To cancel a boat's own magnetism, a compass has two of these adjusters crossing at right angles under its card, 2.5 mm apart in height, so 60,000 are needed a year. Measured along the axis from the crossing, each turns in two open saddles, 2.4 mm wide, that lie from 21.6 to 23.2 mm on either side, and carries two magnets, 1.5 mm across and 4 mm long, crosswise at 15 mm each way and parallel to the screwdriver's blade. A coil spring with a 2.5 mm bore and 3.3 mm outside pushes from the inner face of the far saddle toward the driven end, 4.6 mm long when fitted; a 0.6 x 3.5 mm screwdriver comes through a 4 mm hole in a wall whose outside is at least 30 mm out on the axis, and the setting must hold under way.

Brass, because steel would disturb the card. At 60,000 a year the blank is headed from wire like a screw, with its slot and thinner tail; only the grooves and cross holes are cut.

The rod is 3.2 mm thick and 54 mm long. Two such rods 2.5 mm apart would collide, so each is necked to 1.8 mm for 4 mm at the crossing, which leaves 0.7 mm between them.

Near the driven end a 2.2 mm groove, 1.85 mm wide, drops into the front saddle. The tail is 2.2 mm as well: it runs in the far saddle and guides the spring, whose end bears on the shoulder 17 mm from the crossing. The spring presses the groove's flank against the saddle, and that friction holds the setting.

The magnets go in 1.6 mm cross holes, parallel to the slot, so the slot shows how they stand. The slot is 0.7 mm wide and 1.2 mm deep, and the rod ends 29.2 mm out, just inside the wall's face on the axis.

The model, in CadQuery:

```python
"""Compensator rod. Along z, the slotted end up; the origin lies under the card's centre."""

import cadquery as cq

CHAMFER = 0.2
ROD_D = 3.2
ROD_END = 29.2
KERF_W, KERF_DEPTH = 0.7, 1.2  # for a 0.6 x 3.5 screwdriver
ROD_L = 54
NECK_D = 2.2
CROSS_D = 1.8
CROSS_L = 4
GROOVE_W = 1.85
SADDLE_R = 21.6
PIN_AT = 15
PIN_HOLE = 1.6
SPRING_L = 4.6


SHOULDER = SPRING_L - SADDLE_R  # where the spring bears on a rod


def rod_section():
    r, neck, tail = ROD_D / 2, NECK_D / 2, ROD_END - ROD_L
    return [(0, tail), (neck - CHAMFER, tail), (neck, tail + CHAMFER), (neck, SHOULDER), (r, SHOULDER), (r, ROD_END), (0, ROD_END)]


rod = cq.Workplane("XZ").polyline(rod_section()).close().revolve(360, (0, 0, 0), (0, 1, 0))

for start, width, d in ((-CROSS_L / 2, CROSS_L, CROSS_D), (SADDLE_R, GROOVE_W, NECK_D)):  # neck where the rods cross; groove for the front saddle
    rod = rod.cut(cq.Workplane("XY", origin=(0, 0, start)).circle(ROD_D).circle(d / 2).extrude(width))

rod = rod.cut(
    cq.Workplane("XY", origin=(0, 0, ROD_END - KERF_DEPTH))
    .rect(2 * ROD_D, KERF_W)
    .extrude(2 * KERF_DEPTH)
)

rod = rod.cut(
    cq.Workplane("YZ")
    .pushPoints([(0, -PIN_AT), (0, PIN_AT)])  # parallel to the slot
    .circle(PIN_HOLE / 2)
    .extrude(ROD_D, both=True)
)

result = rod
```
